A hub motor's fixed axle lies in a slot, open downwards, in an aluminium arm 25 mm wide. Something has to close that slot and clamp the axle so that it cannot turn. The axle is 16 across with level flats 14 apart, each 7.75 wide, and its lower flat stands 0.5 below the arm's underside.

The arm has M5 threads at ±16 along it and ±5.5 across it, measured from the axle's centre. They are tightened to 1.6 N m, to spare the aluminium. A brake sits 1 mm outside the arm's face. The closing piece must come out downwards through an opening of 60 across by 52 along.

The motor twists its axle with up to 9 N m, in both directions, thousands of times a day. Wheels are changed on site. 4,000 a year.

The twist is held by clamping, so the screws come first. At 1.6 N m each M5 pulls about 1,600 N, together 6,400. Pressed between flats 7.75 wide, the axle can take 6,400 × 7.75/3 = 16.5 N m before an edge lifts, against 9.

The cap then works as a short beam, because it touches the axle and not the arm. Half the pull, 3,200 N, acts about 14 mm from the middle of the pressure: 45 N m. A plate 25 wide and 6 thick has a section of 150 mm³, so it sees 300 MPa. That is too much for mild steel, so I use S355, which yields at 355.

It is a flat laser-cut plate, 25 by 50, as wide as the arm and short enough for the opening, with 6 mm screw holes, zinc plated.

The model, in OpenSCAD:

```openscad
// Axle cap.

$fn = 96;

ROCKER = [25, 40];
CAP_SCREWS = [for (sy = [-1, 1], sx = [-1, 1]) [sx * 5.5, sy * 16]];
CAP_T = 6;
eps = 0.01;

// Holes that go in behind the plane z = 0.
module holes(points, d, depth) {
    for (p = points)
        translate([p[0], p[1], -depth])
            cylinder(d = d, h = depth + eps);
}

// A rectangle with round corners.
module rounded(w, h, r) {
    offset(r = r)
        square([w - 2 * r, h - 2 * r], center = true);
}

difference() {
    linear_extrude(CAP_T)
        rounded(ROCKER[0], 50, 4);
    translate([0, 0, CAP_T])
        holes(CAP_SCREWS, 6, CAP_T + eps);
}
```
